Under each rear arm of a small quadcopter, one piece has to close the wiring channel, hold the motor's lower end and serve as a landing foot. Datum: the motor's axis, x outward, z above the floor, in mm.

- The arm's underside is at z 10.5. Its channel is about 5.4 wide at x -20.9 and 3.3 wide at x -9.8.
- The arm has a pilot for a 1.2 x 4 tapping screw at (-8.2, 0.75).
- Motor can: diameter 6, lower end at z 5.65. It warms up and needs air. Two 0.5 leads leave its end and must turn up into the arm on the inboard side.
- A guard slides up over a dovetail on the outboard side: half width 1.5 at x 3.7, 2.3 at x 5.15.
- The foot touches the floor at z 0. In a 1 m fall of the 31 g craft, either way up, the motor must stay put.
- 400,000 a year.

Three jobs lie in one line, so one ABS moulding can do them all, with a single screw and cement on the cup's rim.

The cup is a turned shape with a narrow foot reaching the floor. Inside, six ribs 5.8 mm across their crests grip the last 1.8 mm of the 6 mm can. Three ledges stand 0.2 mm below its rim and stop the motor if a fall drives it down. Four slots, 1.1 mm wide at the top, let air through the cup.

Inboard, a web with a hollow joins the cup to the arm's underside, and the leads turn up through it. Outboard, the guard's dovetail continues down to z 3.2, so the guard is led on from the start.

The strip is 1.15 mm thick and fits the channel with about 0.1 mm a side, which also keeps the cover from turning on its one screw. The screw's tab is 1 mm thick and lies flat on the arm, close beside the cup that it has to hold.

Upside down, the screw alone doesn't hold the motor. The craft then lands on its propeller hubs, whose shafts push the motors down onto the ledges. The fall's 0.30 J is 0.076 J a motor, or 38 N on average if it stops in 2 mm. The tab, 4.8 mm wide, bends at the screw's head, 7 mm from the motor's axis, and reaches the 70 MPa that ABS bears in bending at about 8 N. The arm's own grip on the can is only friction and can't be counted on for the rest. So the cup's rim is also fixed to the arm's underside with ABS solvent cement, kept off the motor and the guard's dovetail: its ring of about 22 mm² takes the 38 N in a straight pull, at 1.7 MPa. The screw holds the joint shut while the cement sets. A worn motor is replaced with its arm.

CAD program (build123d, mm):

```python
"""Rear arm cover."""

import math
from typing import NamedTuple
from build123d import *

WALL = 0.9
DRAFT = 0.7
PLAY = 0.1
CUT = Mode.SUBTRACT
CLEAR_D = 1.4
DECK_Z = 10.4
ARM_UNDER = DECK_Z + PLAY
POD_TOP = 21.8


class Arm(NamedTuple):
    y: float  # of the motor
    angle: float  # of the left arm, from +x
    reach: float  # pivot to motor
    fold: float  # rearward swing to its stop
    detent: float  # where its detent's nose stands, from the open arm's direction
    finger: tuple  # how far that finger reaches to either side of its nose
    half: float  # half width at the pivot
    top: float  # crown at the pivot
    pod_top: float  # crown at the pod
    crown: float  # rise of the crown over its edges
    shoulder: float  # radius of those edges


FRONT = Arm(y=-30, angle=-33.5, reach=22.8, fold=90, detent=225, finger=(-2.5, 2.5), half=3.4, top=19.7, pod_top=18.6, crown=0.2, shoulder=1.3)
REAR = Arm(y=30, angle=36.5, reach=25, fold=45, detent=220.5, finger=(-2.6, 1.7), half=4.2, top=20.3, pod_top=19.1, crown=0.45, shoulder=0.3)
ARM_HALF, ARM_START, ARM_WALL = 2.25, 4.3, 1.15
MOTOR_L = 15
MOTOR_Z = POD_TOP - ARM_WALL
POD_D = 8.9
CRUSH_RIBS, CRUSH_D, CRUSH_LEAD, CUP_GRIP_Z = 6, 5.8, 0.8, 7.5  # the can flattens the crests of V ribs, in pod and cup
POD_SLOT_ANGLES = (60, 120, 240, 300)
POD_SLOT_W = 1.1
POD_SLOT_R = 2.6
CUP_SLOT_Z = 7
WIRE_WAY_HALF = 1.1
DOVETAIL = [(5.15, 2.3), (3.7, 1.5)]
DOVETAIL_DRAFT = 0.6
CUP_UNDER, CUP_BORE = 2.5, 6.3
CUP_PROFILE = [(0, 0), (1.9, 0, 0.9), (2.2, CUP_UNDER), (4.1, CUP_UNDER, 0.5), (4.2, 8.6), (4.4, 9), (4.42, ARM_UNDER), (0, ARM_UNDER)]
CUP_ROOM = [(0, 1), (0.9, 1), (1.2, CUP_UNDER + WALL), (CUP_BORE / 2 - 0.17, CUP_UNDER + WALL, 0.3), (CUP_BORE / 2 + 0.02, 7.1), (CUP_BORE / 2 + 0.1, ARM_UNDER), (0, ARM_UNDER)]
CUP_WEB, CUP_WEB_HALF = [(-2, CUP_UNDER + 0.2), (-4.1, CUP_UNDER + 0.2), (-6.7, ARM_UNDER), (-2, ARM_UNDER)], 2.45
CUP_WAY = [(0, CUP_UNDER + WALL + 0.2), (-3.5, CUP_UNDER + WALL + 0.2), (-5.3, 9), (-5.35, ARM_UNDER), (0, ARM_UNDER)]
CUP_LUG, CUP_LUG_Z = [(-4.8, 2.9), (-6.6, 2.9)], 7.2
CUP_RIB_Z, LEDGE_R, LEDGE_W, STRIP_START = 3.2, 2.3, 1.2, 9.8
COVER_SCREW = (-8.2, 0.75)
TAB_T = 1
COVER_TAB = [(-5.6, 2.4), (-11.2, 2.45, 1)]
KEY_R = 3.4


def both_y(half):
    """A whole outline from its half at +y."""
    return [*half, *((p[0], -p[1], *p[2:]) for p in reversed(half) if p[1])]


def polar(r, angle):
    return r * math.cos(math.radians(angle)), r * math.sin(math.radians(angle))


def tan(angle):
    return math.tan(math.radians(angle))


def outline(points, plane=Plane.XY, inset=0.0):
    """A face through the points, moved in by inset, with their corner radii."""
    ring = [Vector(p[0], p[1]) for p in points]
    hand = math.copysign(1, sum(a.cross(b).Z for a, b in zip(ring, ring[1:] + ring[:1])))
    corners = []
    for k, p in enumerate(points):
        come, go = (ring[k] - ring[k - 1]).normalized(), (ring[(k + 1) % len(ring)] - ring[k]).normalized()
        turn = math.atan2(come.cross(go).Z, come.dot(go))
        inward = Vector(0, 0, hand).cross(come + go).normalized()
        corner, convex = ring[k] + inward * (inset / math.cos(turn / 2)), math.copysign(1, turn * hand)
        r = max(p[2] - convex * inset, 0.15) if len(p) > 2 else 0
        run = r * math.tan(abs(turn) / 2)
        corners.append((corner - come * run, corner + inward * (convex * r * (1 / math.cos(turn / 2) - 1)), corner + go * run))
    edges = []
    for k, (start, middle, end) in enumerate(corners):
        edges.append(Edge.make_line(corners[k - 1][2], start))
        if (end - start).length > 1e-6:
            edges.append(Edge.make_three_point_arc(start, middle, end))
    return plane * Face(Wire(edges))


def drafted(points, z0, z1, mode=Mode.ADD, inset=0.0, draft=DRAFT, plane=Plane.XY):
    """Feature: the outline raised or sunk from z0 to z1, narrowing by its draft."""
    return loft([outline(points, plane.offset(z0), inset), outline(points, plane.offset(z1), inset + abs(z1 - z0) * tan(draft))], ruled=True, mode=mode)


def pin(at, d, z0, z1, mode=Mode.ADD, draft=DRAFT, plane=Plane.XY):
    """Feature: a round boss or hole of diameter d at z0, narrowing toward z1."""
    section = [(0, z0), (d / 2, z0), (d / 2 - abs(z1 - z0) * tan(draft), z1), (0, z1)]
    return turned(section, mode, plane.location * Pos(*at))


def turned(section, mode=Mode.ADD, place=Location()):
    """Feature: a section (radius, height) revolved about the z of its place."""
    return revolve(place * outline(section, Plane.XZ), Axis(place.position, Plane(place).z_dir), mode=mode)


def along_y(profile, y0, y1, mode=Mode.ADD):
    """Feature: a profile (x, z) extruded from y0 to y1."""
    return extrude(outline(profile, Plane.XZ.offset(-y0)), y1 - y0, dir=(0, 1, 0), mode=mode)


def rectangle(x0, x1, y0, y1):
    return [(x0, y0), (x1, y0), (x1, y1), (x0, y1)]


def rotated(points, angle):
    c, s = polar(1, angle)
    return [(p[0] * c - p[1] * s, p[0] * s + p[1] * c, *p[2:]) for p in points]


def arm_half(arm, out):
    """Half the arm's width at a distance from its pivot."""
    return arm.half + (ARM_HALF - arm.half) * out / (arm.reach - ARM_START)


def pod_slot(angle):
    return rotated(rectangle(POD_SLOT_R, POD_D, -POD_SLOT_W / 2, POD_SLOT_W / 2), angle)


def crush_ribs(root, grip):
    """Feature: the ribs that grip a motor's can, from the height root to grip, with a lead-in beyond."""
    crest, taper = CRUSH_D / 2, abs(grip - root) * tan(DRAFT) / 2
    levels = [(root, crest - taper), (grip, crest + taper), (grip + math.copysign(CRUSH_LEAD, grip - root), crest + 0.4)]
    for k in range(CRUSH_RIBS):
        turn = (k + 0.5) * 360 / CRUSH_RIBS
        loft([outline(rotated(both_y([(r, 0.04), (r + 0.4, 0.44)]), turn), Plane.XY.offset(z)) for z, r in levels], ruled=True)


def cup_way(mode):
    """Feature: the way for the motor's leads, up through the cup's web."""
    with BuildPart() as way:
        along_y(CUP_WAY, -POD_D, POD_D)
        drafted(rectangle(-POD_D, 0, -WIRE_WAY_HALF, WIRE_WAY_HALF), ARM_UNDER, 0, Mode.INTERSECT)
    return add(way.part, mode=mode)


arm = REAR

strip = [(out - arm.reach, arm_half(arm, out) - ARM_WALL - PLAY / 2) for out in (KEY_R + 0.7, arm.reach - STRIP_START)]
with BuildPart() as cover:
    # Foot cup with its web and the lower end of the guard's rib; its rim is cemented to the arm's underside
    turned(CUP_PROFILE)
    with BuildPart():
        along_y(CUP_WEB, -POD_D, POD_D)
        drafted(rectangle(-POD_D, 0, -CUP_WEB_HALF, CUP_WEB_HALF), ARM_UNDER, 0, Mode.INTERSECT, draft=1.5)
    drafted(both_y(DOVETAIL), ARM_UNDER, CUP_RIB_Z, draft=DOVETAIL_DRAFT)
    if arm is FRONT:
        drafted(both_y(CUP_LUG), ARM_UNDER, CUP_LUG_Z, draft=1.5)
    # Tab for its screw, and strip that closes the arm's channel
    drafted(both_y(COVER_TAB), ARM_UNDER, ARM_UNDER - TAB_T)
    drafted(both_y(strip), ARM_UNDER, ARM_UNDER + ARM_WALL)
    pin(COVER_SCREW, CLEAR_D, ARM_UNDER, ARM_UNDER - TAB_T, CUT, draft=0)
    # Room for the motor's end and its leads, with three ledges under the can's rim
    turned(CUP_ROOM, CUT)
    crush_ribs(CUP_UNDER + WALL - 0.2, CUP_GRIP_Z)
    cup_way(CUT)
    for angle in (0, 90, 270):
        drafted(rotated(rectangle(LEDGE_R, CUP_BORE / 2 + 0.4, -LEDGE_W / 2, LEDGE_W / 2), angle), CUP_UNDER + WALL - 0.2, MOTOR_Z - MOTOR_L - 2 * PLAY)
    for angle in POD_SLOT_ANGLES:
        drafted(pod_slot(angle), CUP_SLOT_Z, CUP_UNDER - 0.2, CUT, draft=-1)

result = cover.part
```
